The floor of our sputtering machine's steel frame needs two cross members, 50 a year. One design serves both places.

Each runs front to back between two bottom rails. These are 51 mm high, with undersides 76 mm above the ground and inner faces 890 mm apart. The member joins both and keeps them parallel.

Sheet floor pans, 2 mm thick, lie across the bottom frame with their undersides 127 mm above the ground. Measured from the front rail's inner face, one pan's edge rests on its member from 175 to 880 mm, the other's from 28 to 862 mm. Each needs at least 15 mm of width to lie on and be joined to.

Pipes and cables on the pans weigh little, but a fitter may kneel there: take 1 kN at mid-span. The machine stands in a dry laboratory.

A straight beam between two rails needs no more than a saw cut, so I take mild steel S235 box section, 51 x 25 x 3 mm, cut square to 890 mm. It welds readily to the bottom rails and is powder coated with the frame.

The section stands on edge. Its 51 mm then match the bottom rails, and the top comes out at 127 mm, where the pans lie flat without packing. The 25 mm width gives each pan edge its 15 mm with room for a weld.

With 1 kN at mid-span the moment is 1,000 N x 0.89 m / 4 = 223 N m. Over a section modulus of about 4.9 cm³ that makes 46 MPa, a fifth of the steel's yield.

There are no holes, so the rail has no hand and fits either place.

The part in CadQuery (millimetres):

```python
"""Floor rail."""

import cadquery as cq

DEPTH = 940
RAIL_W, RAIL_H, RAIL_WALL, RAIL_R = 25, 51, 3, 4


def frame_tube(w, h, length):
    outer = cq.Workplane("XY").box(w, length, h, centered=False).edges("|Y").fillet(RAIL_R)
    bore = (
        cq.Workplane("XY")
        .box(w - 2 * RAIL_WALL, length, h - 2 * RAIL_WALL, centered=False)
        .edges("|Y")
        .fillet(RAIL_R - RAIL_WALL)
        .translate((RAIL_WALL, 0, RAIL_WALL))
    )
    return outer.cut(bore)


rail = frame_tube(RAIL_W, RAIL_H, DEPTH - 2 * RAIL_W)

result = rail
```
